Background: a heat sink is clamped onto a bare silicon die, which chips if the sink rocks on its edge. A separate part must limit that rocking and keep the sink centred.

Requirements:
- The die is 13 x 13 mm and stands 0.8 mm above the middle of a 37.5 mm square substrate.
- When clamped, the sink's flat underside, 35.5 x 38 mm, is 0.9 mm above the substrate.
- A 14 x 14 mm thermal pad with 0.5 mm corners is stuck to the sink over the die.
- Tipping: 1.5° at most. Sideways shift: 0.5 mm at most.
- In normal use all the clamping force must pass through the die.
- Electrically insulating, and fit for 110 °C.
- It is put on together with the sink. Quantity: 100,000 a year.

A frame round the die does both jobs. Its 14 mm window fits the pad and leaves 0.5 mm on each side of the die, which sets the greatest shift.

Thickness is the critical size. At 0.9 mm the frame would touch the substrate and take load off the die. At 0.75 mm it hangs 0.15 mm clear and touches only when the sink tips. The frame is 31 mm square, so its rim lies 9 mm outside the die's edge, and the sink can tip by atan(0.15 / 9), about 1°. A smaller frame would let it tip further. The rim still stays 3.25 mm inside the substrate's edge.

Polycarbonate film insulates and withstands the heat. It comes in sheet with adhesive on one face, so the frame is die-cut in one stroke and stuck to the sink. All corners are rounded to 0.5 mm for the cutting rule.

The part in FreeCAD (millimetres):

```python
"""Die guard."""

import FreeCAD as App
import Part
from FreeCAD import Vector

PAD_SIZE = (14, 14)
PAD_R = 0.5
GUARD_W, GUARD_T = 31, 0.75  # frame round pad and bare die: the sink tips 1 degree and shifts 0.5 at most


def rounded_plate(length, width):
    plate = Part.makeBox(length, width, GUARD_T, Vector(-length / 2, -width / 2, 0))
    upright = [e for e in plate.Edges if abs(e.tangentAt(e.FirstParameter).z) > 0.99]
    return plate.makeFillet(PAD_R, upright)


opening = rounded_plate(*PAD_SIZE)

guard = rounded_plate(GUARD_W, GUARD_W).cut(opening)

result = guard
Part.show(result)
```
